The top of a chiller's cold tank carries the filler tube and three small fittings. All are stainless 304 and go on before foam is glued over the top.

Positions are (right, back) in mm from the tank's middle:

- Filler tube, 51 outside and 48 bore, at (-32, -30).
- Boss for the float switch, 25 outside and 18.5 bore, at (40, -63). A 17 mm float has to pass.
- Boss for the temperature probe, 14 outside and 7 bore, at (-48, 72).
- Vent stub with a 12 mm shoulder and a 10 mm spigot below it, at (-15, -113).

With the switch and the probe they weigh about 0.3 kg. The tank's wall below is 1.2 mm thick and measures 160 × 258 outside, with 25 mm corners. Liquid, up to 60% glycol and down to -20 °C, stays 9.6 mm below the top but splashes it. There is no pressure inside. Yearly quantity 1,000.

With no pressure and only 3 N of fittings to carry, a flat plate is enough. I cut it by laser from 1.2 mm stainless 304, the wall's own thickness, so both edges of the rim weld heat alike. Nothing is bent.

The outline is the wall's, 160 × 258 mm with 25 mm corners. The two edges lie flush, and the weld runs round the outside where the torch can follow it.

The filler tube and both bosses stand on the plate. Their holes equal their bores, 48, 18.5 and 7 mm, so no ledge catches the float or the probe, and each weld goes round the outside of its fitting. The float passes with 0.75 mm a side.

The vent stub is different: its spigot drops into a 10.2 mm hole, with 0.1 mm a side, and so finds its own place before welding. The two closest fittings, filler tube and float boss, stand 41 mm apart, which leaves room for the torch.

CAD program (FreeCAD, mm):

```python
"""Tank roof. The tank's middle lies at x = 0, y = 313; x runs right, y back, and z = 0 is the plate's underside."""

import FreeCAD as App
import Part
from FreeCAD import Vector

T = 1.21
FILLER = (-32, 283)
TANK_W = 160
TANK_L = 258
TANK_R = 25
TANK_Y = 313
NECK = (51, 1.5)
VENT = (-15, 200)
PROBE = (-48, 385)
FLOAT = (40, 250)
SPIGOT_D = 10
SENSOR_BOSS = (14, 8, 1)
FLOAT_BOSS = (25, 20, 1.5)


def holes(d, places, reach=7):
    return [Part.makeCylinder(d / 2, 2 * reach, Vector(x, y, -reach)) for x, y in places]


ROOF_HOLES = [(VENT, SPIGOT_D + 0.2), (FILLER, NECK[0] - 2 * NECK[1]),
              *[(at, size - pitch) for at, (_, size, pitch) in ((PROBE, SENSOR_BOSS), (FLOAT, FLOAT_BOSS))]]

end = Part.makeBox(TANK_W, TANK_L, T, Vector(-TANK_W / 2, TANK_Y - TANK_L / 2, 0))
end = end.makeFillet(TANK_R, [e for e in end.Edges if e.BoundBox.ZLength > T / 2])
for at, d in ROOF_HOLES:
    end = end.cut(holes(d, [at]))

result = end
Part.show(result)
```
